A fixed centre post for the socket half of a coolant coupling. A sliding sleeve shuts against its head, and it holds the plug's poppet open.

- Datum: the underside of its foot, which rests on a 17 mm bore circlip (13.6 mm inside, lugs 10). The body's bore is 17 there, with a shoulder at 1.7.
- Flat front face at 33.7, 9.5 mm across.
- Sleeve, bore 9.6: its O-ring, about 9.1 mm inside when free, sits 1.75 behind the front face. It must stay gripped for 1.75 mm of travel and be free by 3.
- The nose's lip, bore 9.75 and 5.5 long, passes over the head; at 13.2 mm of travel it must stand clear of it.
- Sleeve spring: 11.6 inside, 13.8 outside, standing on the foot at 1.5.
- Coolant passes the foot and the sleeve's bore: at least 44 mm² each. Water-glycol, 60 °C, copper in the loop.
- Loads: 54 N toward the circlip; 147 N outward at 20.7 bar.
- 50,000 a year.

One piece of 316, turned from the head back so that the tool always cuts next to full bar; a 4 mm shank would bend otherwise.

- The head is plain for 3.6 mm, so the sleeve's seal grips for 3.6 − 1.75 = 1.85 mm. A 15° lead then falls to 8.8 mm, below the free ring, and releases it by 2.6. If pressure lifts the stem by its end play, the seal is 0.1 mm down this lead at 1.75 of travel and still grips.
- A 45° cone ends the head 7.3 behind the face. At 13.2 mm of travel the lip's inner edge is at 7.7, just clear.
- The 4 mm shank leaves 52 mm² inside the sleeve's O-ring. At 147 N it carries 12 MPa.
- The foot is a disc, 16.95 × 1.5. Its slip fit and 0.2 of end play let the head centre itself in its seal.
- An 11.3 mm hub centres the spring.
- Five 4.2 mm holes give 69 mm², of which the spring's end and the circlip's lugs hide at most 20. They end 13.1 mm across, inside the circlip's ring, and are drilled last.

The model, in CadQuery:

```python
"""Stem."""

from math import radians, tan
import cadquery as cq

SEAL_EDGE = 0.15
STEM_LEAD_ANGLE = 15
STROKE, SPARE = 13.2, 1  # valve travel when mated, and what is left beyond it
TRAVEL = STROKE + SPARE
CLIP_T = 1
CUP_TOP = 24.8
PLUG_L = 50
TIP_R = 0.4
CAP_T = 2.4
SOCKET_L = 44.5
TAIL_CLIP_Z = 1.2
FACE_Z = SOCKET_L - (PLUG_L - CUP_TOP - CAP_T) + TRAVEL  # the cap meets the mouth at full travel
STEM_HEAD_D, STEM_LEAD_D, SHANK_D, STEM_CONE = 9.5, 8.8, 4, 45
STEM_HEAD_L = 3.6  # keeps the sleeve sealed for 1.85 of travel, and frees it by 2.6, behind the shut poppet
CARRIER_D = 16.95
CARRIER_T = 1.5
HUB_D, HUB_T = 11.3, 2.5  # centres the spring
PORTS, PORT_D, PORT_CIRCLE = 5, 4.2, 8.9
STEM_Z = TAIL_CLIP_Z + CLIP_T
STEM_L = FACE_Z - STEM_Z


def taper(d1, d2, angle):
    """Length of a cone between two diameters."""
    return abs(d1 - d2) / 2 / tan(radians(angle))


def half_section(*corners):
    """Half section of a turned piece, from (diameter, z) corners."""
    return cq.Workplane("XZ").polyline([(d / 2, z) for d, z in corners]).close()


def rims(piece, *places):
    """The circular edges at (diameter, z)."""
    return piece.edges("%CIRCLE").filter(
        lambda e: any(abs(2 * e.radius() - d) < 0.001 and abs(e.Center().z - z) < 0.001 for d, z in places))


head = STEM_L - STEM_HEAD_L
lead = head - taper(STEM_HEAD_D, STEM_LEAD_D, STEM_LEAD_ANGLE)
stem = half_section(
    (0, 0), (CARRIER_D, 0), (CARRIER_D, CARRIER_T), (HUB_D, CARRIER_T), (HUB_D, HUB_T), (SHANK_D, HUB_T),
    (SHANK_D, lead - taper(STEM_LEAD_D, SHANK_D, STEM_CONE)), (STEM_LEAD_D, lead), (STEM_HEAD_D, head),
    (STEM_HEAD_D, STEM_L), (0, STEM_L),
).revolve(360, (0, 0, 0), (0, 1, 0))
stem = rims(stem, (SHANK_D, HUB_T), (STEM_HEAD_D, STEM_L)).fillet(TIP_R)
stem = rims(stem, (CARRIER_D, CARRIER_T), (HUB_D, HUB_T)).chamfer(SEAL_EDGE)

# the coolant's way through the carrier
ports = (
    cq.Workplane("XY")
    .polarArray(PORT_CIRCLE / 2, 180 / PORTS, 360, PORTS)
    .circle(PORT_D / 2)
    .extrude(HUB_T)
)

result = stem.cut(ports)
```
